The left elbow bearing of a heavy robot arm lies open in a round cast ear and needs a cover. The ear's rim is flat, 570 mm outside and 506 mm inside. A second ring round the bearing, 374 mm outside and 310 mm inside, lies flush with it. Within that, a 228 mm steel trunnion turns with the forearm, and its end stays 2 mm below the rim's face. The bearing's grease is renewed from this side, so the cover has to come off with hand tools. It carries no load beyond a knock or a hand's weight, but must keep dust and splashes off the bearing. It is in plain view. We build 100 robots a year, with one of these on each.

Because the trunnion stops 2 mm below the rim, a flat disc clears it, and no dish or spacer is needed. That makes this a single laser cut from S235 sheet.

The disc is 570 mm across, flush with the ear's edge, so no step shows and none catches dirt. At 6 mm thick it weighs about 12 kg, which one person can lift off. It stays flat enough over the open middle not to touch the turning trunnion when someone leans on it.

Six M8 screws hold it, on a 538 mm circle in the middle of the 32 mm rim. Their 9 mm holes are cut by the same laser, and leave 11.5 mm of metal to the edge. Paint protects the sheet and covers the cut edge.

CAD program (OpenSCAD, mm):

```openscad
// Left elbow cap.

$fn = 96;

EAR_LEFT_D = 570;
CAP_T = 6;
SCREW_HOLE_D = 9;  // clearance for M8
SCREW_COUNT = 6;
SCREW_R = EAR_LEFT_D / 2 - 16;

module flat_piece() {
    difference() {
        cylinder(d = EAR_LEFT_D, h = CAP_T, $fn = 360);
        for (k = [0 : SCREW_COUNT - 1])
            rotate([0, 0, 360 * k / SCREW_COUNT])
                translate([SCREW_R, 0, -1])
                    cylinder(d = SCREW_HOLE_D, h = CAP_T + 2);
    }
}

flat_piece();
```
